The mast of our roll carrier needs a firm base on the chassis floor, a steel plate 20 mm thick that may be opened under the screws. Take the mast's centre as datum, x to the rear.

The mast ends in a foot plate 256 mm long in x, 510 mm wide and 25 mm thick. Eight M20 × 50 screws come down through it at x ±98, y ±80 and ±200. Two 16 mm dowels, 40 mm long, stand at x 0, y ±110. The mast must come off and return to the same place.

A 3,000 kg roll hangs 518 mm in front of the datum. Chassis walls stand at x -161 and +137 and at y ±280. Dry indoor use; 30 a year.

The roll tries to tip the mast over the front edge of its foot, at x -128. That leaves a lever of 390 mm, and the four rear screws pull 226 mm behind the edge: 29.4 × 390/226 = 51 kN, about 13 kN each.

A 20 mm floor would give M20 threads only one diameter. I add a plate of S355, 25 mm thick, so a 50 mm screw through the 25 mm foot engages over its full 25 mm. S355 welds readily to the steel floor.

The plate is 256 × 530 mm with corners of R10. It stands 10 mm past the foot at each end and stays clear of all four walls. It is laser-cut. The eight threads and the two 16 mm dowel holes are finished after welding, because weld heat would pull them out of place.

The part in CadQuery (millimetres):

```python
"""Mast seat."""

import cadquery as cq

SEAT_T = 25  # mast seat and mast foot
SIDES = (-1, 1)


def grid(dx, dy):
    return [(i * dx / 2, j * dy / 2) for i in SIDES for j in SIDES]


FOOT_HOLES = grid(196, 160) + grid(196, 400)
FOOT_DOWELS = [(0, -110), (0, 110)]

result = (
    cq.Workplane("XY")
    .rect(256, 530)
    .extrude(SEAT_T)
    .edges("|Z")
    .fillet(10)
    .cut(cq.Workplane("XY").pushPoints(FOOT_HOLES).circle(20 / 2).extrude(SEAT_T))
    .cut(cq.Workplane("XY").pushPoints(FOOT_DOWELS).circle(16 / 2).extrude(SEAT_T))
)
```
